Fuel moves a float, and this arm turns the movement into rotation at a sensor. Origin: the pivot's axis, z up from the sensor's base.

- Two bearings with 2.7 mm bores, at z 2.1 to 5.1 and 20.5 to 23.5.
- A clip for 2.5 mm wire grips the arm at z 30.5, from 7 to 14 mm out, heading 22.5 degrees from y toward x.
- The float turns on a parallel pin at (48, 114). It is 71 mm long with a 3 mm bore, and starts at z 33.5.
- A push-on washer with a 2.3 mm bore follows at z 104.8 and needs some wire beyond it.
- Net lift of the float is up to 0.3 N. The arm should give less than 1 mm under it.
- The route between clip and float is free.
- Petrol, -40 to +80 C. 40,000 a year.

Pivot, arm and float pin can all be one piece of wire, with no joints to loosen. I use 2.5 mm stainless spring steel, which suits the bearings and the clip and doesn't rust in damp fuel. Bending under the float's lift is 0.3 x 124³ / (3 x 190,000 x 1.92) = 0.5 mm. The lift acts at the float's middle, 38.5 mm along the pin from the arm, so the arm also twists, which adds 0.3 x 38.5² x 124 / (73,000 x 3.83) = 0.2 mm. That makes about 0.7 mm in all, within the 1 mm allowed. A 1.5 mm wire would give nearly eight times as much.

A CNC wire bender makes it, so every bend has the same 5 mm centreline radius, with straights between for the tool to hold. The first straight runs from 5 to about 20 mm out and covers the clip's whole grip. From there the wire goes by a knee at (45, 42) to the float's pin.

The bend at the foot of the pin is also the float's inner stop. The pin ends at z 113, about 8 mm beyond the washer. Both ends have 0.3 mm chamfers, to enter the bearings, the float and the washer without scraping.

CAD program (OpenSCAD, mm):

```openscad
// Float arm.

$fn = 96;

TURNED = 22.5;  // the clip's heading, from y toward x
WIRE_D = 2.5;
WIRE_CHAMFER = 0.3;
BEND_R = 5;
ARM_Z = 30.5;
TIP_Z = 113;
ARM_ROOT = 22;
ARM_KNEE = [45, 42];
ARM_END = [48, 114];
ARM_PATH = [
    [0, 0, 1],
    [0, 0, ARM_Z],
    [ARM_ROOT * sin(TURNED), ARM_ROOT * cos(TURNED), ARM_Z],
    [each ARM_KNEE, ARM_Z],
    [each ARM_END, ARM_Z],
    [each ARM_END, TIP_Z]
];
LAST = len(ARM_PATH) - 1;
eps = 0.01;

function unit(v) = v / norm(v);
function heading(i) = unit(ARM_PATH[i + 1] - ARM_PATH[i]);
function turn(i) = acos(heading(i - 1) * heading(i));
// distance from a corner of the path to where its bend begins
function setback(i) = BEND_R * tan(turn(i) / 2);

// straight wire from corner i to the next, chamfered at the free ends
module leg(i) {
    u = heading(i);
    first = i == 0;
    last = i == LAST - 1;
    from = first ? 0 : setback(i) - eps;
    to = norm(ARM_PATH[i + 1] - ARM_PATH[i]) - (last ? 0 : setback(i + 1) - eps);
    c0 = first ? WIRE_CHAMFER : 0;
    c1 = last ? WIRE_CHAMFER : 0;

    translate(ARM_PATH[i] + from * u)
        rotate([0, acos(u.z), atan2(u.y, u.x)])
            hull() {
                cylinder(h = to - from, d = WIRE_D - 2 * WIRE_CHAMFER);
                translate([0, 0, c0])
                    cylinder(h = to - from - c0 - c1, d = WIRE_D);
            }
}

// bent wire at corner i, turning about the normal of its two legs
module bend(i) {
    u = heading(i - 1);
    n = unit(cross(u, heading(i)));
    inward = cross(n, u);
    centre = ARM_PATH[i] - setback(i) * u + BEND_R * inward;

    multmatrix([
        [-inward.x, u.x, n.x, centre.x],
        [-inward.y, u.y, n.y, centre.y],
        [-inward.z, u.z, n.z, centre.z],
        [0, 0, 0, 1]
    ])
        rotate_extrude(angle = turn(i))
            translate([BEND_R, 0])
                circle(d = WIRE_D);
}

union() {
    for (i = [0 : LAST - 1]) leg(i);
    for (i = [1 : LAST - 1]) bend(i);
}
```
